This is the roof of a toy robot's body. It ties two side walls together and carries the eyes. Datum: the middle of the roof, x across, y to the rear.

- Walls: 3 mm thick, 59 mm apart inside, 50 mm deep. Each has a slot 20 mm long and 3.2 mm wide, centred on y = 0, with nibs 2.7 mm apart.
- Eyes: two upright boards, 2.8 to 3.2 mm thick, each with a tab 6 mm wide and 5 mm long, at x = ±17, y = -16. Pupils may also want them at the rear.
- Gears turn 7.8 mm below the underside.
- Load: the robot's 2 N when it is lifted by the roof.
- Pushed together by hand and taken apart again, without glue, in dry classrooms.
- 4,000 a year.

The walls' slots take board of about 3 mm, and the outline is flat, so I cut it by laser from 3 mm MDF with no tooling.

The body of the plate is 59 x 50 mm: it fills the space between the walls and sets their distance. A 20 mm tab on each side reaches 3 mm into the wall and ends flush outside, 65 mm over both. The tabs' corners are rounded by 0.5 mm so that they find the slots.

There are four eye slots, at x = ±17 and y = ±16, so the eyes can sit in front or at the rear. Each is 6 x 3.2 mm with nibs 2.7 mm apart, which lets the thickest eye board in and still holds the thinnest. The eye tabs come 2 mm out below, which leaves at least 5.8 mm to the gears.

CAD program (CadQuery, mm):

```python
"""Top plate."""

import cadquery as cq

BOARD = 3
BOARD_SCATTER = 0.2  # the board comes 2.8 to 3.2 thick: every slot passes the thickest, and its nibs still grip the thinnest
SLOT_WIDTH, SLOT_GRIP = BOARD + BOARD_SCATTER, BOARD - BOARD_SCATTER - 0.1
NIB_R = 0.6
TAB_R = 0.5  # lead-in on the corners of tabs
BODY_INSIDE = 59
INNER_X = BODY_INSIDE / 2
OUTER_X = INNER_X + BOARD
TOP_DEPTH, TOP_CORNER, TOP_TAB = 50, 4, 20
EYE_TAB = 6
EYE_X, EYE_Y = 17, 16


def gripping(opening, gap, pairs, pitch):
    """An opening along x with pairs of nibs, gap apart, on its two long sides."""
    nibs = (
        cq.Workplane("XY")
        .rarray(pitch, gap + 2 * NIB_R, pairs, 2)
        .circle(NIB_R)
        .extrude(BOARD)
    )
    return opening.cut(nibs)


def slot(length):
    """For a tab, across the board's thickness."""
    opening = cq.Workplane("XY").rect(length, SLOT_WIDTH).extrude(BOARD)
    return gripping(opening, SLOT_GRIP, 2, length / 2)


tabs = (
    cq.Workplane("XY")
    .rect(2 * OUTER_X, TOP_TAB)
    .extrude(BOARD)
    .edges("|Z")
    .fillet(TAB_R)
)

eye_slot = slot(EYE_TAB).val()
eye_slots = (
    cq.Workplane("XY")
    .rarray(2 * EYE_X, 2 * EYE_Y, 2, 2)  # the rear pair is a second place for the eyes
    .eachpoint(lambda loc: eye_slot.moved(loc))
)

plate = (
    cq.Workplane("XY")
    .rect(BODY_INSIDE, TOP_DEPTH)
    .extrude(BOARD)
    .edges("|Z")
    .fillet(TOP_CORNER)
    .union(tabs)
    .cut(eye_slots)
)

result = plate
```
